This piece forms the nose of a 7 kg indoor robot and takes its collisions.

Datum: the foremost point of the chassis plate, at its top face; x across, y rearward, z up.

- The plate is 2.5 mm aluminium. Its front edge is an arc of 225 mm radius. It has 3.2 mm holes at (±88, 22.5), (±48, 25) and (0, 25), reached from above and below.
- Side covers begin at x = ±98 and follow the section chosen here.
- The upper body begins at z = 25. There the outer faces are flush through (0, -4.5), (±42, -1.5), (±78, 7.5) and (±97, 16).
- Six infrared sensors look forward at z = 12, the outermost at x = ±63 and turned 15 degrees outward. Their view must be free.
- A skid's front edge lies at y = 18, z = -32.
- It may reach 30 mm ahead of the plate.
- Load: 300 N rearward at the middle, z = -8.
- Dry rooms; must match silver bodywork; 60 a year.

A collision should end in the aluminium plate, not in the skin. The nose bulges to 24 mm ahead of the plate and draws in above and below, so a formed sheet would lock on its tool. Sintered PA12 allows that shape with the stays and bosses in one piece, and is painted silver.

The skin is about 2.5 mm thick. Behind it stand three stays, each 6 mm thick, screwed under the plate at x = 0 and ±48. The middle one meets the plate's edge face to face: 300 / (6 × 2.5) = 20 MPa, which PA12 bears. The plate's edge curves away from the outer two, so these pass their share through their screws. The skin between stays should be knock-tested.

Two more bosses, 8 mm across and webbed to the end pillars, take screws from below at x = ±88.

The sensors look through one slot, 156 mm wide at its sill and open to the top. The sill lies 5 mm above the plate.

The model, in build123d:

```python
"""Front bumper. The origin lies on the floor under the robot's middle; the brief's datum is at (0, -163, 90), with the same axes."""

import functools
import math
from build123d import *

UP = (Align.CENTER, Align.CENTER, Align.MIN)
DOWN = (Align.CENTER, Align.CENTER, Align.MAX)
TAPPING_PILOT = 2.3
TYRE_D = 82.5
TYRE_W = 136.5
AXLE_Z = TYRE_D / 2
BELT_CENTRES, DROP = 90, 3  # the middle axles lie lower, which eases turning
WHEEL_U = math.sqrt(BELT_CENTRES ** 2 - DROP ** 2)
PLATE_Z, PLATE_THICK = 87.5, 2.5
PLATE_TOP = PLATE_Z + PLATE_THICK
TONGUE_Y = 128
PLATE_NOSE = -163
SEAM_Z = 115
SEAM_GAP = 0.5
SPLIT_X = 98
PLAN = [(0, 134), (45, 134), (85, 133.5), (108, 132), (122, 124), (128, 108), (129, 80), (131, 30), (132.5, -25), (133, -70), (132.5, -96), (129, -115), (121, -129), (110, -139), (97, -147), (78, -155.5), (42, -164.5), (0, -167.5)]
BAND = [(92, 0.8, 7, 1.5), (103, 0.6, 3.6, 0.8), (SEAM_Z - SEAM_GAP, 0, 0, 0)]
BUMPER = [(60, -9, 7, -4.5), (65, -5, 13.5, -1), (71, -2, 17.5, 2), (77, -0.5, 19, 3.2), (82, 0.4, 19.3, 3.6), (86, 0.7, 18.3, 3.6), (89, 0.8, 15.7, 3.1), (91, 0.8, 11.7, 2.3), BAND[0]]
BUMPER_ROOM = [(59, -13, 1.5, -8.5), (66, -7.2, 11, -3.2), (72, -4.2, 15, -0.3), (78, -2.8, 16.5, 0.8), (83, -2, 16.5, 1.1), (87, -1.7, 13.5, 0.9), (PLATE_TOP, -1.7, 6, 0)]
SHELF, SHELF_THICK, REVEAL = (-5, -3.5, -6.5), 2.5, (-2.2, -3, -6)  # the band's inside: where it lies on the plate, and above
ARCH_R, ARCH_Z, SILL_Z = 45, 88, 95
NOSE_SLOT = (78, 81)  # half widths at the sill and at the top
BUMPER_SCREW = (88, -140.5)
SHELL_BOSS_D = 8
SHELL_BOSS_HIGH = 11
BUMPER_STAYS, BUMPER_STAY_THICK = [(x, -138) for x in (-48, 0, 48)], 6  # they lead a knock into the carrier plate


@functools.cache
def plan_points():
    points = [Vector(x, y) for x, y in PLAN] + [Vector(-x, y) for x, y in PLAN[-2:0:-1]]
    curve = Edge.make_spline(points, periodic=True)
    runs = [0.0]
    for a, b in zip(points, points[1:] + points[:1]):
        runs.append(runs[-1] + (b - a).length)
    return points, [Vector(-t.Y, t.X) for t in (curve.tangent_at(p) for p in points)], runs


def outline(z, side, nose, tail):
    """The body's plan at height z, moved outward by side, nose and tail."""
    points, normals, runs = plan_points()
    moved = [p + n * (side * n.X ** 2 + (nose if n.Y < 0 else tail) * n.Y ** 2) for p, n in zip(points, normals)]
    return Wire([Edge.make_spline([Vector(p.X, p.Y, z) for p in moved], periodic=True, parameters=runs)])


def skin(rows):
    return Solid.make_loft([outline(*row) for row in rows])


@functools.cache
def lower_body():
    """Sensor band and bumper all round, from which strips, front bumper and rear panel are cut."""
    with BuildPart(mode=Mode.PRIVATE) as ring:
        faces = [face for rows in (BUMPER, BAND) for face in skin(rows).faces() if face.geom_type != GeomType.PLANE or abs(face.center().Z - BAND[0][0]) > 1]
        add(Solid(Shell(faces)).fix())
        add(skin(BUMPER_ROOM), mode=Mode.SUBTRACT)
        for z, inside in ((PLATE_TOP - 1, SHELF), (PLATE_TOP + SHELF_THICK, REVEAL)):
            extrude(Face(outline(z, *inside)), amount=SEAM_Z, dir=(0, 0, 1), mode=Mode.SUBTRACT)
        with BuildSketch(Plane.YZ):  # wheel arch
            with BuildLine():
                centre = Vector(-WHEEL_U, AXLE_Z + DROP)
                top = (centre.X - math.sqrt(ARCH_R ** 2 - (ARCH_Z - centre.Y) ** 2), ARCH_Z)
                Polyline((centre.X - ARCH_R, centre.Y), (2 * TONGUE_Y, centre.Y), (2 * TONGUE_Y, ARCH_Z), top)
                RadiusArc(top, (centre.X - ARCH_R, centre.Y), -ARCH_R)
            make_face()
        extrude(amount=2 * TYRE_W, both=True, mode=Mode.SUBTRACT)
    return ring.part


def shell_bosses(points):
    # Bosses, and their holes, for the screws that come up through the carrier plate
    places = [Plane((x, y, PLATE_TOP)) for x, y in points]
    return [Solid.make_cylinder(SHELL_BOSS_D / 2, SHELL_BOSS_HIGH, p) for p in places], [Solid.make_cylinder(TAPPING_PILOT / 2, 9, p) for p in places]


bosses, holes = shell_bosses([(s * BUMPER_SCREW[0], BUMPER_SCREW[1]) for s in (1, -1)])
foot, back = PLATE_Z - SHELL_BOSS_HIGH, BUMPER_STAYS[0][1]
with BuildPart(mode=Mode.PRIVATE) as stays:
    with BuildSketch(*[Plane.YZ.offset(x) for x, _ in BUMPER_STAYS]):
        Polygon((back, foot), (back, PLATE_Z), (PLATE_NOSE, PLATE_Z), (PLATE_NOSE, SEAM_Z), (-200, SEAM_Z), (-200, foot - 10), align=None)
    extrude(amount=BUMPER_STAY_THICK / 2, both=True)
    add(Pos(0, -0.8, 0.4) * skin(BUMPER_ROOM), mode=Mode.INTERSECT)
    with Locations(*[(x, y, PLATE_Z) for x, y in BUMPER_STAYS]):
        Cylinder(SHELL_BOSS_D / 2, SHELL_BOSS_HIGH, align=DOWN)
        Cylinder(TAPPING_PILOT / 2, 9, align=DOWN, mode=Mode.SUBTRACT)
with BuildPart() as bumper:
    add(lower_body())
    with Locations((0, -200, 0)):
        Box(2 * SPLIT_X - SEAM_GAP, 200, 2 * SEAM_Z, align=UP, mode=Mode.INTERSECT)
    add(bosses)
    add(stays.part)
    with Locations(*[(s * BUMPER_SCREW[0], BUMPER_SCREW[1] - 5.5, PLATE_TOP) for s in (1, -1)]):  # webs to the pillars
        Box(SHELL_BOSS_D - 2, 10, SHELL_BOSS_HIGH, align=UP)
    add(holes, mode=Mode.SUBTRACT)
    with BuildSketch(Plane.XZ.offset(120)) as slot:
        Polygon((-NOSE_SLOT[0], SILL_Z), (NOSE_SLOT[0], SILL_Z), (NOSE_SLOT[1], SEAM_Z + 1), (-NOSE_SLOT[1], SEAM_Z + 1), align=None)
        fillet(slot.vertices().group_by(Axis.Y)[0], 2)
    extrude(amount=70, mode=Mode.SUBTRACT)

result = bumper.part
```
